- Task: joins the friction disc of a spring-closed holding brake to a motor shaft, while the disc slides 0.2 mm along it.
- Datum: the shaft's shoulder z = 0, z rearward.
- Shaft: 12 mm seat from the shoulder to a circlip at z = 9.5. A round-ended 4 x 8 mm key has its top 7.5 mm from the axis.
- Disc: 24.08 mm square hole with 2.5 mm corner radii, z = 4.7 to 8.7 over its travel.
- Armature: does not turn; 20 mm bore, ends at z = 3.5.
- The hub goes on last, from the rear, through the disc that is already in place.
- Torque: 2.7 Nm at the lowest friction, up to 4 Nm at the highest.
- Dry, with brake dust, about 100 °C.
- Yearly need: 20,000.

The hub has to be square where it drives the disc and round where it turns inside the fixed armature. Both shapes lie along one axis, so pressing and sintering form them without milling. The keyway is then broached and the bore ground to 12.02 mm.

The round nose is 19 mm across and 3.9 mm long, 0.5 mm clear of the armature all round. Behind it stands a 24 mm square, which leaves the disc 0.08 mm of play to slide. Its corners have a 3 mm radius against the disc's 2.5, so the flats carry the torque. A 0.8 mm chamfer leads the square into the disc during assembly.

At 4 Nm the key pushes with 4000 / 6 = 670 N. Its straight part bears on about 1.8 x 4 mm, or 93 MPa, which is why the hub is steel. The length of 9.5 mm fills the seat up to the circlip.

CAD program (build123d, mm):

```python
"""Brake hub."""

from build123d import *

HUB_SEAT_D = 12
BRAKE_BORE = 20
ARMATURE_BORE = BRAKE_BORE
HUB_AF = 24
HUB_R = 3
HUB_L = 9.5
HUB_BORE = HUB_SEAT_D + 0.02
HUB_NOSE_D, HUB_NOSE_L, HUB_LEAD = ARMATURE_BORE - 1, 3.9, 0.8  # the round end turns inside the armature
HUB_KEY_W = 4
HUB_KEY_TOP = 7.8


def discs(diameter, places, z):
    with BuildSketch(Plane.XY.offset(z)) as face:
        with Locations(*places):
            Circle(diameter / 2)
    return face.sketch


def rounded_square(side, radius, z):
    with BuildSketch(Plane.XY.offset(z)) as face:
        RectangleRounded(side, side, radius)
    return face.sketch


def hub_body():
    """A chamfer on the square centres the friction disc."""
    with BuildPart() as hub:
        extrude(discs(HUB_NOSE_D, [(0, 0)], 0), HUB_NOSE_L)
        square = rounded_square(HUB_AF, HUB_R, HUB_NOSE_L + HUB_LEAD)
        extrude(square, -HUB_LEAD, taper=45)
        extrude(square, HUB_L - HUB_NOSE_L - HUB_LEAD)
    return hub.part


stock = 0

with BuildPart() as hub:
    add(hub_body())
    with BuildSketch():
        Circle(HUB_BORE / 2 - stock)
        Rectangle(HUB_KEY_W - 2 * stock, HUB_KEY_TOP - stock, align=(Align.CENTER, Align.MIN))
    extrude(amount=HUB_L, mode=Mode.SUBTRACT)

result = hub.part
```
